Seven of these in each motor, 210,000 a year, pass current from two carbon brushes to the taps of a winding. From the plane in which the taps lie, the brushes press with 0.2 N on a track of 4.2 mm diameter, 1.8 to 4.8 mm behind, while each tap, a loop of 0.095 mm wire, comes inward in the plane to 3.03 mm radius and is welded there. A plastic hub is moulded round the 1.994 mm shaft and the bars, with a plate of 9.24 mm diameter, glued into the winding, from the plane to 1.5 mm in front of it, a ring of 5.8 mm diameter over the first 0.8 mm behind the plane and a 4.2 mm drum back to 7.2 mm; neighbouring bars must stay 0.3 mm apart at the track's surface, the track is skimmed after moulding, and the start draws 0.76 A.

The bar must conduct, weld and take a curve, so it is copper strip, 0.3 mm thick: blanked, then curved, cranked and bent in one press stroke.

A running face formed at 4.2 mm would leave nothing to skim. Blade, crank and tang therefore stand 0.05 mm further out, so that the track is moulded at 4.3 mm and skimmed to 4.2 mm. The hub's designer is asked for a mould that takes the blades at 4.3 mm. Once skimmed, the blade is 0.25 mm thick.

A seventh of the track less the 0.3 mm gap leaves 43.2° of arc, 1.58 mm wide. The sides are radial, so the gap narrows inward, to 0.26 mm at the blade's inner face and 0.23 mm in the crank; the hub's plastic fills it there. The blade runs 5.1 mm back from the plane. With the first 0.8 mm under the hub's ring, 4.3 mm of track remains for the 3 mm brush.

Both ends have to be held, or skimming could lift one. At the rear the bar is cranked 0.4 mm inward and narrows to a tang 0.6 mm wide and 0.6 mm long, over which the drum's plastic closes. It still clears the shaft by 0.45 mm.

At the front the bar turns outward on an inside radius of 0.3 mm, one thickness. The tail is 1 mm wide and reaches 4.3 mm radius, which gives the tap 1.27 mm of copper to be welded on.

The model, in OpenSCAD:

```openscad
// Commutator bar. Origin on the axis, in the plate's rear face; the tail points along x. The hub holds both ends of the blade.

$fn = 96;

MAGNET_D = 9;
AIR_GAP = 0.2;
CUP_BORE = MAGNET_D + 2 * AIR_GAP;
SECTIONS = 7;
SECTION_ANGLE = 360 / SECTIONS;
TRACK_D = 4.2;  // as skimmed
SKIM = 0.05;  // stock on the running face, turned off after moulding
SLOT_W = 0.3;
BAR_T = 0.3;
BAR_L = 5.1;  // from the plate to the crank
BAR_ANGLE = SECTION_ANGLE - SLOT_W / (TRACK_D / 2) * 180 / PI;
BAR_W = 1.6;  // of the blade, round the track
TANG_DROP = 0.4;  // the free end is cranked down into the hub's nose, whose plastic closes over it
TANG_CRANK = 0.6;
TANG_L = 0.6;
TANG_W = 0.6;
TAIL_W = 1;
TAIL_R = 4.3;
PLATE_D = CUP_BORE - 0.16;  // bond line
HUB_RING_D = 5.8;
BAR_END = BAR_L + TANG_CRANK + TANG_L;

function reversed(points) = [for (i = [len(points) - 1 : -1 : 0]) points[i]];

// Tang, crank, blade and tail in a plane through the axis, at that depth under the running face as moulded.
function bar_face(depth, end, reach) =
    let (
        face = TRACK_D / 2 + SKIM,
        blade = face - depth,
        shift = depth * tan(atan2(TANG_DROP, TANG_CRANK) / 2),
        r = BAR_T + depth
    )
    concat(
        [
            [blade - TANG_DROP, -end],
            [blade - TANG_DROP, shift - BAR_L - TANG_CRANK],
            [blade, shift - BAR_L]
        ],
        [for (a = [180 : -360 / $fn : 90]) [face + BAR_T + r * cos(a), -BAR_T + r * sin(a)]],
        [[reach, depth]]
    );

module section() {
    polygon(concat(
        bar_face(0, BAR_END, PLATE_D / 2),
        reversed(bar_face(BAR_T, BAR_END, PLATE_D / 2))
    ));
}

module plan() {
    side = [[0, BAR_W / 2], [TRACK_D / 2, BAR_W / 2], [HUB_RING_D / 2, TAIL_W / 2], [TAIL_R, TAIL_W / 2]];
    polygon(concat([for (p = side) [p.x, -p.y]], reversed(side)));
}

module front() {
    side = [
        [TANG_W / 2, -BAR_END - 1],
        [TANG_W / 2, -BAR_L - TANG_CRANK],
        [BAR_W / 2, -BAR_L],
        [BAR_W / 2, 1]
    ];
    polygon(concat(side, [for (p = reversed(side)) [-p.x, p.y]]));
}

// narrowed to the tail in plan, and to the tang as seen along x
intersection() {
    rotate([0, 0, -BAR_ANGLE / 2])
        rotate_extrude(angle = BAR_ANGLE, $fn = 192)
            section($fn = 96);
    translate([0, 0, -BAR_END - 1])
        linear_extrude(BAR_END + 2)
            plan();
    rotate([90, 0, 90])
        linear_extrude(PLATE_D)
            front();
}
```
